Where an arm is bolted to its upright, five cables cross the joint through a hole of Ø100 in both plates. They must not touch the steel edges. Please design the lining for this hole.

Datum is the joint face. The arm's plate is 23 mm thick, ahead of it. The upright's pad reaches to 23 mm behind it, and is recessed by 2 mm round the hole, so that a flat gap of 2 mm stays open between the plates. The recess is 190 mm wide.

The loom is about 44 mm across. Plugs up to 28 mm and lugs 28 mm wide are pulled through one after another, past cables that already lie there. In use the loom shifts a little as the machine tilts through ±180°. The lining must stay put in every position, and no one can reach it with a screwdriver once the arm is on. 60 a year.

The gap between the plates can hold the lining by itself. A collar of Ø112, 1.8 mm thick, lies in the 2 mm recess with 0.1 mm of play on each side. Once the arm is bolted on, the bush can't leave, and it needs no screws.

The body is 99.4 mm across, for an easy fit in the 100 mm holes, and 56 mm long, so it stands 5 mm out of each plate and covers the steel edge. The bore is 76 mm. Beside a 44 mm loom, that leaves room for a 28 mm plug.

Both mouths have a radius of 10 mm, nearly the whole wall of 11.7 mm, so a cable pulled at an angle finds no corner. The outer ends are chamfered by 1 mm to enter the plates.

Acetal slides dry on cable sheaths. I turn it from tube, one half in each set-up.

The part in CadQuery (millimetres):

```python
"""Root bush."""

import cadquery as cq

LEAD_IN = 1
STRIP_HEIGHT = 2
PASSAGE_D = 100
ROOT_BUSH_D, ROOT_BUSH_BORE, ROOT_BUSH_END, ROOT_BUSH_RADIUS = PASSAGE_D - 0.6, 76, 28, 10
ROOT_BUSH_COLLAR = (112, 0.1 - STRIP_HEIGHT, -0.1)  # diameter and faces: it lies in the pad's recess, shut in between the two plates
ROOT_BUSH_REAR, ROOT_BUSH_FRONT = ([(ROOT_BUSH_D - 2, -way * ROOT_BUSH_END), (ROOT_BUSH_D, -way * (ROOT_BUSH_END - LEAD_IN)), (ROOT_BUSH_D, z), (ROOT_BUSH_COLLAR[0], z)]
                                   for z, way in zip(ROOT_BUSH_COLLAR[1:], (1, -1)))


def section(points):
    """The half section of a round piece, from (diameter, z)."""
    return cq.Workplane("XZ").polyline([(d / 2, z) for d, z in points]).close()


bush = (
    section([*ROOT_BUSH_REAR, *ROOT_BUSH_FRONT[::-1], (ROOT_BUSH_BORE, ROOT_BUSH_END), (ROOT_BUSH_BORE, -ROOT_BUSH_END)])
    .revolve(360, (0, 0, 0), (0, 1, 0))
    .edges("%CIRCLE")
    .edges(cq.selectors.RadiusNthSelector(0))
    .fillet(ROOT_BUSH_RADIUS)
)

result = bush
```
